This frame of an air-driven rotary table holds two 25 mm pistons and the pinion between them. With y from the centreline and z from the base, the pistons lie at y ±19, z 22; they are 88 mm long and travel 16.6 mm each way at 0.6 MPa. The upright pinion, 22 mm over its teeth, has a 39.5 mm collar at z 40.5 to 42. Its bearings are 28 mm outside at z 3 to 10 and 55 mm outside from z 42; a clamp ring on top, at z 46, takes four M4 screws on a 66 mm circle. End covers pass air at y ±32.5, z 37.5, and take M5 screws at y ±14, z 40.5 and y ±31, z 6. The machine has a 26 mm register, 5 mm pins 33 mm (base) and 45 mm (top) from centre, M10 or M12 screws 100 mm apart, and M8 screws at 100 x 50 mm. Round 4 mm sensors sit beside the pistons. Yearly need: 3,000.

Much here runs lengthwise, so I extrude it in 6063-T6. The die brings the bores, the 3 mm air passages and the sensor grooves, and a passage 121 mm long would otherwise be a drilling 40 diameters deep. The bores are honed and hard anodised for the seals, with 30° lead-ins at both ends.

The length, 121 mm, is about the piston plus its travel. Both bearing seats are cut from above, so they share one setting. The 26 mm register runs up to z 3 and leaves a 1 mm ledge under the lower bearing. A 29 mm room clears the pinion's teeth and opens into each bore only 13 mm either way from the middle. A 50 mm relief clears the collar and leaves a 2.5 mm ledge under the upper bearing.

Sensor grooves have 3.1 mm mouths, so a 4 mm sensor cannot fall out. Only 1.1 mm of wall stays between the M12 threads and the bores; tightening must be tested there.

The model, in build123d:

```python
"""Body."""

from math import radians, tan
from build123d import *

PITCH = {2.5: 0.45, 3: 0.5, 4: 0.7, 5: 0.8, 6: 1, 8: 1.25, 12: 1.75}
LENGTH, WIDTH, HEIGHT, EDGE = 121, 80, 46, 1
BORE, BORE_Y, BORE_Z = 25, 19, 22  # cylinders
LEAD_IN, LEAD_ANGLE = 1, 30  # eases the seals into the bores
AIR, AIR_Y, AIR_Z = 3, 32.5, 37.5  # lengthwise air passages
GROOVE_D, GROOVE_MOUTH, GROOVE_Y, GROOVE_ZS = 4.3, 3.1, 37.7, (29.5, 14.5)  # for round 4 mm switches
CHANNEL_W, CHANNEL_DEPTH = 6, 2
MOUNT_X, MOUNT_D, MOUNT_BORE, MOUNT_SINK = 50, 10.5, 18, 10.5
MOUNT_M, MOUNT_THREAD = 12, 18  # tapped from below
TOP_M, TOP_Y, TOP_THREAD = 8, 25, 8
REGISTER_D, REGISTER_DEPTH = 26, 3  # H9 register in the base
SLOT_W, SLOT_L, SLOT_DEPTH = 5, 7, 5.5  # H9 slots for 5 mm locating pins
TOP_SLOT_R, TOP_SLOT_ANGLE, BASE_SLOT_R = 45, 45, 33
RELIEF_D, RELIEF_Z, ROOM_D = 50, 38, 29  # room under the upper bearing and round the pinion
UPPER_OD = 55
UPPER_Z = 42
LOWER_OD = 28
LOWER_W = 7
LOWER_Z = REGISTER_DEPTH
LOWER_SEAT, LOWER_MOUTH = LOWER_OD - 0.02, 28.8  # N7, with a lead-in: the bearing stays in the body when the pinion is lifted out
COVER_M = 5
COVER_SCREWS = [(side * y, z) for y, z in ((14, 40.5), (31, 6)) for side in (-1, 1)]
COVER_THREAD = 11.5
BORES = [(side * BORE_Y, BORE_Z) for side in (-1, 1)]
PASSAGES = [(side * AIR_Y, AIR_Z) for side in (-1, 1)]
RING_M = 4
RING_SCREWS = 4
RING_PCD = 66
RING_START = 45
RING_THREAD = 8
HANGING = (Align.CENTER, Align.CENTER, Align.MAX)


def core(d, pitch=None):
    """Tap drill of a thread."""
    return round(d - (pitch or PITCH[d]) - 0.001, 1)


def drill_depth(d, thread, pitch=None):
    """The drilled hole goes on past the thread, for the tap's lead."""
    return round(thread + 1.5 * (pitch or PITCH[d]) + 0.15, 1)


def tapped_hole(d, thread, pitch=None):
    Hole(d / 2, thread)
    Hole(core(d, pitch) / 2, drill_depth(d, thread, pitch))


def pin_slot():
    with BuildSketch(mode=Mode.PRIVATE) as slot:
        SlotOverall(SLOT_L, SLOT_W)
    return slot.sketch


def body_section(bore=BORE, skim=0):
    """The extruded section; skim is stock on top and base."""
    with BuildSketch(mode=Mode.PRIVATE) as section:
        with Locations((0, HEIGHT / 2)):
            Rectangle(WIDTH, HEIGHT + 2 * skim)
        chamfer(section.vertices(), EDGE + skim)
        for side in (-1, 1):
            with Locations([(side * GROOVE_Y, z) for z in GROOVE_ZS]):
                Circle(GROOVE_D / 2, mode=Mode.SUBTRACT)
            with Locations([(side * WIDTH / 2, z) for z in GROOVE_ZS]):
                Rectangle(WIDTH - 2 * GROOVE_Y, GROOVE_MOUTH, mode=Mode.SUBTRACT)
            with Locations((side * WIDTH / 2, BORE_Z)):
                Rectangle(2 * CHANNEL_DEPTH, CHANNEL_W, mode=Mode.SUBTRACT)
        with Locations(BORES):
            Circle(bore / 2, mode=Mode.SUBTRACT)
        with Locations(PASSAGES):
            Circle(AIR / 2, mode=Mode.SUBTRACT)
    return section.sketch


FAR_END = Plane((LENGTH / 2, 0, 0), x_dir=(0, 1, 0), z_dir=(1, 0, 0)).location
PORT_END = Rot(0, 0, 180) * FAR_END

top = Plane.XY.offset(HEIGHT)
with BuildPart() as body:
    with BuildSketch(Plane.YZ):
        add(body_section())
    extrude(amount=LENGTH / 2, both=True)
    for end in (FAR_END, PORT_END):
        with Locations(end), Locations(BORES):
            Cone(BORE / 2, BORE / 2 + LEAD_IN * tan(radians(LEAD_ANGLE)), LEAD_IN, align=HANGING, mode=Mode.SUBTRACT)
        with Locations(end), Locations(COVER_SCREWS):
            tapped_hole(COVER_M, COVER_THREAD)
    with Locations(top):
        for d, floor in ((UPPER_OD, UPPER_Z), (RELIEF_D, RELIEF_Z), (ROOM_D, LOWER_Z + LOWER_W), (REGISTER_D, 0)):
            Hole(d / 2, HEIGHT - floor)
        with PolarLocations(RING_PCD / 2, RING_SCREWS, RING_START):
            tapped_hole(RING_M, RING_THREAD)
        with GridLocations(2 * MOUNT_X, 2 * TOP_Y, 2, 2):
            tapped_hole(TOP_M, TOP_THREAD)
        with GridLocations(2 * MOUNT_X, 0, 2, 1):
            CounterBoreHole(MOUNT_D / 2, MOUNT_BORE / 2, MOUNT_SINK)
    with Locations((0, 0, LOWER_Z + LOWER_W)):
        CounterSinkHole(LOWER_SEAT / 2, LOWER_MOUTH / 2, LOWER_W, counter_sink_angle=90)
    with GridLocations(2 * MOUNT_X, 0, 2, 1):
        Hole(MOUNT_M / 2, MOUNT_THREAD)
    with BuildSketch(top), PolarLocations(TOP_SLOT_R, 1, TOP_SLOT_ANGLE):
        add(pin_slot())
    extrude(amount=-SLOT_DEPTH, mode=Mode.SUBTRACT)
    with BuildSketch(), Locations((BASE_SLOT_R, 0)):
        add(pin_slot())
    extrude(amount=SLOT_DEPTH, mode=Mode.SUBTRACT)

result = body.part
```
